Design the shaft of a 2500 rpm servo motor. Positions are behind the mounting face; minus is ahead of it.

- Output: 22 mm h6, ending at -57, with a 6 x 6 x 40 mm key 2.5 mm from the end and an M6 end thread.
- Lip seal for a nominal 25 mm shaft, -4.5 to 0.5.
- Bearing 6205 (25 mm bore), 2.5 to 17.5, fixed both ways. The shaft enters it from behind.
- Rotor core with end rings, bore 30 mm, 27 to 122, pressed on from behind. The core starts at 32 and has an inward tab 5.9 mm wide and 1.7 mm high.
- Bearing 6204 (20 mm bore), 140 to 154.
- Encoder hub, bore 9 mm, from 163 to 187, clamped by an M4 end screw.
- Loads: 25 N m peak, and 490 N sideways at -34.5.
- 6,000 a year.

Everything behind the front bearing goes on from the rear, so the diameters fall that way: a 33 mm collar, then 30.05, 26, 20.01, 16 and 9 mm. The collar stops the front bearing on one side and the core's first ring on the other. A circlip groove, 23.9 mm across, locks the bearing from the front.

The seal's track is 24.9 mm, so that the bearing slips over it without scoring.

C45 is strong enough as bar. At the end of the output keyway a circle of 18.5 mm is left. There 25 N m gives 20 MPa in torsion, and 490 N on a 20 mm lever gives 16 MPa in bending.

The shaft is turned from bar, its two keyways are milled, and the journals are ground between centres, which the end threads' countersinks provide. The core's keyway is 1.9 mm deep, 0.2 mm more than the tab, so the tab never bottoms.

The part in OpenSCAD (millimetres):

```openscad
// Shaft.

$fn = 96;
eps = 0.01;

LEAD_IN = 0.5;
SEAL_TRACK = 24.9;
FRONT_BEARING = [25, 52, 15];  // 6205
FRONT_BEARING_AT = 2.5;
REAR_BEARING = [20, 47, 14];  // 6204
REAR_BEARING_AT = 140;
SHAFT_CLIP_GROOVE = 23.9;
SHAFT_CLIP_SLOT = 1.3;
FRONT_BEARING_END = FRONT_BEARING_AT + FRONT_BEARING[2];
REAR_BEARING_END = REAR_BEARING_AT + REAR_BEARING[2];

// shaft end 22 h6 with a DIN 6885 key and an M6 centre thread
SHAFT_D = 22;
SHAFT_OUT = 57;
SHAFT_STEP = -6;
KEY_W = 6;
KEY_L = 40;
KEY_FROM_END = 2.5;
KEYWAY_DEEP = 3.5;
KEYWAY_W = KEY_W - 0.03;  // P9
END_THREAD = 22;
END_DRILL = 26;
KEY_AT = -SHAFT_OUT + KEY_FROM_END + KEY_L / 2;

BEARING_FIT = 0.01;
CORE_FIT = 0.05;
CORE_KEYWAY = 1.9;
COLLAR_D = 33;
CORE_BORE = 30;
NECK_D = 26;
STUB_D = 16;
TAIL_D = 9;
HUB_AT = 163;
TAIL_END = 186;
TAIL_THREAD = 10;
TAIL_DRILL = 13;
LAMINATION = 0.5;
LAMINATIONS = 170;
STACK_AT = 32;
STACK = LAMINATION * LAMINATIONS;
STACK_END = STACK_AT + STACK;
BALANCE_T = 5;
COLLAR_END = STACK_AT - BALANCE_T;
SEAT_END = STACK_END + BALANCE_T + 1;

function drill_point(d) = d / 2 * tan(20);  // 140 degree drills

// Blind thread with a 60 degree centre, from its mouth at z = 0 up along z.
module tapped(d, core, thread_end, drill_end, centre) {
    mouth = core / 2 + centre * tan(30);
    rotate_extrude()
        polygon([
            [0, -eps], [mouth, -eps], [mouth, 0],
            [d / 2, (mouth - d / 2) / tan(30)],
            [d / 2, thread_end], [core / 2, thread_end],
            [core / 2, drill_end], [0, drill_end + drill_point(core)]
        ]);
}

// Round-ended slot along z, between end centres z1 and z2, from y = bottom to y = top.
module keyway(z1, z2, bottom, top) {
    hull()
        for (z = [z1, z2])
            translate([0, bottom, z])
                rotate([-90, 0, 0])
                    cylinder(d = KEYWAY_W, h = top - bottom);
}

// The shaft's outside, front to back: [radius, z].
module shaft_section() {
    end = SHAFT_D / 2;
    front = (FRONT_BEARING[0] + BEARING_FIT) / 2;
    rear = (REAR_BEARING[0] + BEARING_FIT) / 2;
    core = (CORE_BORE + CORE_FIT) / 2;
    track = SEAL_TRACK / 2;
    tail = TAIL_D / 2 - 0.01;
    lead = LEAD_IN;
    groove = FRONT_BEARING_AT - SHAFT_CLIP_SLOT;

    polygon([
        [0, -SHAFT_OUT],
        [end - 1, -SHAFT_OUT], [end, 1 - SHAFT_OUT], [end, SHAFT_STEP],
        [track - 1, SHAFT_STEP], [track, SHAFT_STEP + 1], [track, groove],
        [SHAFT_CLIP_GROOVE / 2, groove], [SHAFT_CLIP_GROOVE / 2, FRONT_BEARING_AT],
        [front, FRONT_BEARING_AT], [front, FRONT_BEARING_END],
        [COLLAR_D / 2, FRONT_BEARING_END], [COLLAR_D / 2, COLLAR_END],
        [core, COLLAR_END], [core, SEAT_END - lead], [core - lead, SEAT_END],
        [NECK_D / 2, SEAT_END], [NECK_D / 2, REAR_BEARING_AT],
        [rear, REAR_BEARING_AT], [rear, REAR_BEARING_END + lead],
        [rear - lead, REAR_BEARING_END + 2 * lead],
        [STUB_D / 2, REAR_BEARING_END + 2 * lead], [STUB_D / 2, HUB_AT],
        [tail, HUB_AT], [tail, TAIL_END - lead], [tail - lead, TAIL_END],
        [0, TAIL_END]
    ]);
}

difference() {
    rotate_extrude() shaft_section();

    translate([0, 0, -SHAFT_OUT])
        tapped(6, 5, END_THREAD, END_DRILL, 2.5);
    translate([0, 0, TAIL_END])
        mirror([0, 0, 1])
            tapped(4, 3.3, TAIL_THREAD, TAIL_DRILL, 1.5);

    keyway(KEY_AT - (KEY_L - KEY_W) / 2, KEY_AT + (KEY_L - KEY_W) / 2,
           SHAFT_D / 2 - KEYWAY_DEEP, SHAFT_D / 2 + 1);

    // for the laminations' tabs
    keyway(STACK_AT, SEAT_END,
           CORE_BORE / 2 - CORE_KEYWAY, CORE_BORE / 2 + CORE_KEYWAY);
}
```
